- Job: clamp the inner ring of the bearing that carries a robot's tool flange. If it loosens, the tool drops.
- Datum 0: upper face of the bearing.
- Flange shaft: thread M48 x 1 from 2 to 7. At 7 is a shoulder on which a shim and a gear sit; nothing may touch them from below.
- Bearing: inner ring 50 mm bore, 55 mm across its face. The outer ring's face starts at 61 mm. The cage between them lies 0.5 mm below the faces.
- Housing bore round the nut: 62 mm.
- Pull from the tool in hard braking: about 0.5 kN.
- It is tightened on the bench, before the gear goes on, and secured with threadlocker.
- Runs in oil. 200 a year.

There are 7 mm between bearing and gear shim, and 62 mm across. I make the nut 6.5 mm thick, which leaves 0.5 mm under the shim, and 58 mm outside, which leaves 2 mm to the housing. It covers the inner ring's whole face and stays clear of the outer ring.

About 4.5 mm of the fine thread engages. With half the pitch in shear that is some 340 mm², so 0.5 kN gives only 1.5 MPa. Tightening governs, not the tool.

A hexagon inside the 62 mm bore would leave under 3 mm of wall at its flats, so the nut is round and a hook spanner grips one of two opposite 3 mm holes in the rim. They are 2.5 mm deep in a 5 mm wall and don't reach the thread. The nut is turned and threaded from C45 hollow bar and left bare, as it lives in oil.

The model, in FreeCAD:

```python
"""J6 lock nut. The bearing's upper face, the brief's datum 0, lies at z = -35 here."""

import math
import FreeCAD as App
import Part
from FreeCAD import Vector

DRILL_POINT = math.tan(math.radians(20)) / 2  # length of a 140 degree point, in diameters


def spanner_hole(x, d, depth):
    """The drill for a hole in the rim at x, with its point toward the axis."""
    inward = Vector(-math.copysign(1, x), 0, 0)
    rim = Vector(x, 0, J6_BEARING_TOP + 3.2)
    shank = Part.makeCylinder(d / 2, depth + 1, rim - inward, inward)
    point = Part.makeCone(d / 2, 0, DRILL_POINT * d, rim + inward * depth, inward)
    return shank.fuse(point)


J6_BEARING_TOP = -35
NUT_THREAD = {"d": 48, "pitch": 1, "from": J6_BEARING_TOP, "to": J6_BEARING_TOP + 6.5}

height = NUT_THREAD["to"] - NUT_THREAD["from"]
base = Vector(0, 0, J6_BEARING_TOP)
lock_nut = Part.makeCylinder(58 / 2, height, base)
lock_nut = lock_nut.cut(Part.makeCylinder(NUT_THREAD["d"] / 2, height, base))

# both rims of the outside and of the bore
rims = [e for e in lock_nut.Edges if isinstance(e.Curve, Part.Circle)]
lock_nut = lock_nut.makeChamfer(0.3, rims)

for x in (-29, 29):
    lock_nut = lock_nut.cut(spanner_hole(x, 3, 2.5))

result = lock_nut
Part.show(result)
```
